This wheel takes the drive from a nine-tooth pinion and passes it to its own shaft, in a greased servo gearbox. The step is 31:9 at module 0.3 and 6.0 mm centres. The pinion is shifted out by 0.45 module, and the mesh has 0.04 mm of backlash. Take the shoulder on the shaft as zero: the wheel stands on it, round a 2.21 mm seat. A fixed bush rim, 4.5 mm across, lies 1.2 mm above and must limit the shaft's float to 0.1 mm. Another wheel turns 0.2 mm below; its shaft, 2.8 mm across, rises beside this wheel at 6.3 mm centres. The pocket round it all has a radius of 5.1 mm. The torque reaches 0.11 N m, at up to 2,680 rpm. Make 1,200 a year.

With 31 teeth shifted in by 0.45 module, the wheel matches its pinion at standard centres and measures 9.63 mm over the tips. It clears the pocket by 0.28 mm, but the shaft beside it by only 0.085 mm, so the tips must not grow.

The tooth force is only 0.11 N m / 4.65 mm = 24 N, so a face of 1 mm is enough. That leaves 0.2 mm up to the bush's rim. I fill half of it with a hub 3.2 mm across and 0.1 high. The shaft then has its 0.1 mm of float, and what rubs on the rim is a small ring near the axis, with little friction torque, instead of the wheel's broad face.

The bore is reamed to 2.2 mm, a press of 0.01 mm that centres the wheel. A laser weld to the shaft carries the torque, so there is no key to weaken such a small part. Chamfers of 0.1 mm start the press. It is 16MnCr5, turned, reamed and hobbed on its own, then case-hardened together with the shaft.

CAD program (CadQuery, mm):

```python
"""Second wheel."""

import math
import cadquery as cq

MESHES = [(0.3, 10, 26), (0.3, 9, 31), (0.3, 9, 33), (0.4, 10, 25), (0.5, 10, 29)]  # module, pinion, wheel
BACKLASH = [0.04, 0.04, 0.02, 0.018, 0.01]  # mm in each mesh; half of it comes off the wheel's teeth
PRESSURE_ANGLE, SHIFT, TOPPING = 20, 0.45, 0.1  # in modules: pinions are shifted out and wheels in, and the pinions' tips are turned down
WHEEL_W = {1: 1, 2: 1, 3: 1.6, 4: 2.5}
SEAT_D = {1: 2.2, 2: 2.2, 3: 3.2, 4: 4}
HUB_D = 3.2
HUB_H = 0.1
GEAR_EDGE = 0.1


def polar(centre, radius, angle):
    return centre[0] + radius * math.cos(math.radians(angle)), centre[1] + radius * math.sin(math.radians(angle))


def turned(points):
    """A half section of (radius, z) points, revolved about z."""
    return cq.Workplane("XZ").polyline(points).close().revolve(360, (0, 0, 0), (0, 1, 0))


def tip_radius(module, teeth, shift):
    return module * (teeth / 2 + 1 + shift - TOPPING * (shift > 0))


def tooth_gaps(module, teeth, shift, backlash, width):
    """The involute spaces between the teeth, with round roots and half of the mesh's backlash; one tooth points along +x."""
    angle, pitch = math.radians(PRESSURE_ANGLE), module * teeth / 2
    base, root, outer = pitch * math.cos(angle), pitch - module * (1.25 - shift), tip_radius(module, teeth, shift) + module / 20
    tooth = (module * (math.pi / 2 + 2 * shift * math.tan(angle)) - backlash / 2) / (2 * pitch) + math.tan(angle) - angle

    def flank(radius, side):
        roll = math.acos(min(base / radius, 1))
        return polar((0, 0), radius, side * math.degrees(math.pi / teeth - tooth + math.tan(roll) - roll))

    radii = [base + (outer - base) * (k / 5) ** 1.5 for k in range(6)]
    gap = (
        cq.Workplane("XY")
        .moveTo(*flank(base, -1))
        .threePointArc((root, 0), flank(base, 1))
        .spline([flank(r, 1) for r in radii[1:]], includeCurrent=True)
        .threePointArc((outer, 0), flank(outer, -1))
        .spline([flank(r, -1) for r in radii[-2::-1]], includeCurrent=True)
        .close()
        .extrude(width)
        .val()
    )
    return cq.Workplane("XY").polarArray(0, 180 / teeth, 360, teeth).eachpoint(lambda loc: gap.moved(loc))


def wheel_profile(n):
    """The outside of wheel n, whose teeth begin at z = 0. The first and the second run on a bush, with a hub."""
    tip, width, hub = tip_radius(MESHES[n - 1][0], MESHES[n - 1][2], -SHIFT), WHEEL_W[n], HUB_D / 2
    return [*[(hub, -HUB_H), (hub, 0)] * (n == 1), (tip, 0), (tip, width), *[(hub, width), (hub, width + HUB_H)] * (n == 2)]


n = 2

module, _, teeth = MESHES[n - 1]
profile, bore = wheel_profile(n), SEAT_D[n] / 2
result = (
    turned([(bore, profile[0][1]), *profile, (bore, profile[-1][1])])
    .edges("%CIRCLE")
    .edges(cq.selectors.RadiusNthSelector(0))
    .chamfer(GEAR_EDGE)
    .cut(tooth_gaps(module, teeth, -SHIFT, BACKLASH[n - 1], WHEEL_W[n]))
)
```
